The can around a motor's encoder is open at the rear and needs a closure that a fitter can take off to reach the encoder.

The can's mouth has a 42 mm bore. Its outside is a 58 mm circle whose sides run out in tangents to a flat, 27 mm wide, 30 mm left of the axis. M3 threads, 8 mm deep, stand on a 25 mm radius at 0, 120 and 240° from the right-hand side.

A cable loops inside, up to 4 mm from the mouth. The drive's overall length ends at this piece, so it may add 4 mm at most, screw heads included. It carries no load but a knock, in a dry room. We build 150 drives a year.

A flat plate, 3 mm thick, is enough where there is no load, and it stays inside the 4 mm. It is milled from 6061 like any small plate with a step: spigot and outline first, then the outer face.

The outline follows the can's, flat included, so the joint is flush all round. The outer edge has a 0.5 mm chamfer for the hand.

A spigot centres the lid in the 42 mm bore with 0.04 mm of play. It is only 1.5 mm long, which keeps it off the cable's loop, and its end is chamfered to find the bore.

Three M3 button screws hold it. Their heads are 1.65 mm high and lie in 1.7 mm counterbores, so nothing stands proud. 1.3 mm of metal stays under each head, which is enough for a cover.

The model, in CadQuery:

```python
"""Encoder lid."""

from math import atan2, cos, degrees, hypot, radians, sin
import cadquery as cq

CLEARANCE = {2.5: 2.9, 3: 3.4, 4: 4.5, 5: 5.5, 6: 6.6}
COUNTERBORE = {2.5: 5, 3: 6, 4: 8, 5: 10, 6: 11}
LEAD_IN = 0.5
PILOT_PLAY = 0.04
BOLT_R = 25
CAN_D = 58
BOSS_X = -30
BOSS_H = 27
LID_T = 3
LID_SINK = 1.7
CAN_BORE = 42
LID_SPIGOT = 1.5


def polar(radius, angles):
    return [(radius * cos(radians(a)), radius * sin(radians(a))) for a in angles]


LID_SCREWS = polar(BOLT_R, (0, 120, 240))


def spigot(bore, length):
    """A pilot for that bore, with its lead-in."""
    r = (bore - PILOT_PLAY) / 2
    return (
        cq.Workplane("XY")
        .circle(r)
        .extrude(-length)
        .faces("<Z")
        .edges()
        .chamfer(LEAD_IN)
    )


def can_outline():
    """The can's circle, drawn out to the flat on its left."""
    reach = hypot(BOSS_X, BOSS_H / 2)
    lean = degrees(atan2((reach ** 2 - CAN_D ** 2 / 4) ** 0.5, CAN_D / 2))
    touch = degrees(atan2(BOSS_H / 2, BOSS_X)) - lean
    upper, lower = polar(CAN_D / 2, (touch, -touch))
    return (
        cq.Workplane("XY")
        .moveTo(*upper)
        .lineTo(BOSS_X, BOSS_H / 2)
        .lineTo(BOSS_X, -BOSS_H / 2)
        .lineTo(*lower)
        .threePointArc((CAN_D / 2, 0), upper)
        .close()
    )


lid = (
    can_outline()
    .extrude(LID_T)
    .faces(">Z")
    .edges()
    .chamfer(LEAD_IN)
    .union(spigot(CAN_BORE, LID_SPIGOT))
    .faces(">Z")
    .workplane(origin=(0, 0, LID_T))
    .pushPoints(LID_SCREWS)
    .cboreHole(CLEARANCE[3], COUNTERBORE[3], LID_SINK)
)

result = lid
```
